This is the U-shaped bar that a shopper pulls to tow a basket. Take the point midway between the tops of its two guide tubes as datum, z up along the tubes.

The tubes stand at x = ±82 and have a bore of 15 x 9 mm. Guides at their tops, 2.5 mm proud, will be made to suit your legs. Stowed, the legs reach down to z = -282 and the crossbar's centre lies at z = 18. The bar then slides up 229 mm. A plug goes on each leg's end, held by a 3 mm cross pin along x, 10 mm above the end.

A soft grip, 98 mm long, is moulded over the crossbar's middle and must neither turn nor slip. Worst load: 50 N on the crossbar, square to the raised legs, at every kerb. The empty basket has to stand with the bar up, so weight counts. Wet floors; 150,000 a year.

At a kerb each leg takes 25 N on a lever of 18 + 229 - 2.5 = 244.5 mm, or 6,100 N·mm. The 9 mm bore leaves room for a leg of 8. As a tube with a 1.5 mm wall it sees 143 MPa. S355 steel yields at 355, about 2.5 times as much; common aluminium sections yield near 170. A solid rod would weigh about 115 g more, all of it high up, for 15% less stress.

The tube is bent at a radius of 16 mm, two diameters, then cross-drilled for the pins. Four dimples at x = ±40 key the grip. They are drilled only 0.7 mm deep, so 0.8 mm of wall stays and no melt gets inside. The bar is zinc plated and passivated black against the wet, and its open ends let the bath drain. A small chamfer leads each leg into its guide and plug.

CAD program (CadQuery, mm):

```python
"""Pull bow. Bent steel tube, stowed; the origin lies midway between the tops of the guide tubes, z up along them."""

from math import radians, tan
import cadquery as cq

LEG_X = 82
BOW_D, BEND_R, BOW_TOP = 8, 16, 18
BOW_WALL = 1.5  # the bow is hollow, so that the empty basket stands with it raised
GRIP_KEY_X, GRIP_KEY_D, GRIP_KEY_DEPTH = 40, 1.6, 0.2  # dimples where the bar is least bent; their depth is to the drill's shoulder
TUBE_L = 327
LEAD_IN = 0.5
PLUG_POST = 28
PIN_D = 3
PIN_Z = 10
SPIGOT_L = 17
LEG_END = SPIGOT_L + PLUG_POST - TUBE_L
FAR = 300  # length of the cutter for the pin holes, past both legs


def slope(angle):
    return tan(radians(angle))


path = (
    cq.Workplane("XZ")
    .moveTo(-LEG_X, LEG_END)
    .lineTo(-LEG_X, BOW_TOP - BEND_R)
    .tangentArcPoint((BEND_R, BEND_R))
    .lineTo(LEG_X - BEND_R, BOW_TOP)
    .tangentArcPoint((BEND_R, -BEND_R))
    .lineTo(LEG_X, LEG_END)
    .wire()
)
part = (
    cq.Workplane("XY", origin=(-LEG_X, 0, LEG_END))
    .circle(BOW_D / 2)
    .circle(BOW_D / 2 - BOW_WALL)
    .sweep(path)
)
part = part.edges("<Z").edges(cq.selectors.RadiusNthSelector(-1)).chamfer(LEAD_IN)

# for the pins
pins = cq.Workplane("YZ", origin=(0, 0, LEG_END + PIN_Z)).circle(PIN_D / 2).extrude(FAR / 2, both=True)

# dimples that key the grip
shoulder = BOW_D / 2 - GRIP_KEY_DEPTH
dimples = (
    cq.Workplane("XY", origin=(GRIP_KEY_X, 0, BOW_TOP))
    .polyline([
        (0, shoulder - GRIP_KEY_D / 2 / slope(118 / 2)),
        (GRIP_KEY_D / 2, shoulder),
        (GRIP_KEY_D / 2, shoulder + BOW_WALL),
        (0, shoulder + BOW_WALL),
    ])
    .close()
    .revolve(360, (0, 0, 0), (0, 1, 0))
    .mirror("XZ", union=True)
    .mirror("YZ", union=True)
)

result = part.cut(pins).cut(dimples)
```
